Below the cab door of our toy excavator hangs a small step. It's there for looks, but a child will hook a finger in it, so allow 20 N sideways.

The deck above has two blind holes in its underside, 2.2 mm across, 6 mm deep and 12 mm apart. The step turns with the deck over the tracks. From the deck's underside to the highest point of the track shoes there are 8 mm, and the step mustn't touch them. The surroundings are sandy and sometimes damp. We need 20,000 a year.

A moulded step this thin would snap under a finger, so I bend it from 2 mm steel wire as a plain U. The legs stand 12 mm apart and fill the 6 mm depth of the holes, where they are glued.

The rung's centre lies 5.6 mm below the deck. With half the wire's thickness the step hangs 6.6 mm down and leaves 1.4 mm over the track shoes.

Under 20 N each leg bends with 10 N x 5.6 mm = 56 N mm, which is 71 MPa in 2 mm wire, well within C45. The two bends have a 3 mm centreline radius, easy for this wire and enough to leave a straight rung between them. Tumbling takes the burrs off the cut ends, and blackening gives the wire its colour and some protection.

CAD program (build123d, mm):

```python
"""Cab step. The deck's underside is at z = 74, and x = 0 is the axis that the deck turns on."""

from build123d import *

STEP_X = (-44.0, -32.0)
STEP_LOW = 68.4
STEP_TOP = 80.0
STEP_WIRE = 2.0
STEP_BEND = 3.0

x0, x1 = STEP_X
with BuildPart() as step:
    with BuildLine() as path:
        FilletPolyline((x0, 0, STEP_TOP), (x0, 0, STEP_LOW), (x1, 0, STEP_LOW), (x1, 0, STEP_TOP), radius=STEP_BEND)
    with BuildSketch(Plane((x0, 0, STEP_TOP))):
        Circle(STEP_WIRE / 2)
    sweep(path=path.line)

result = step.part
```
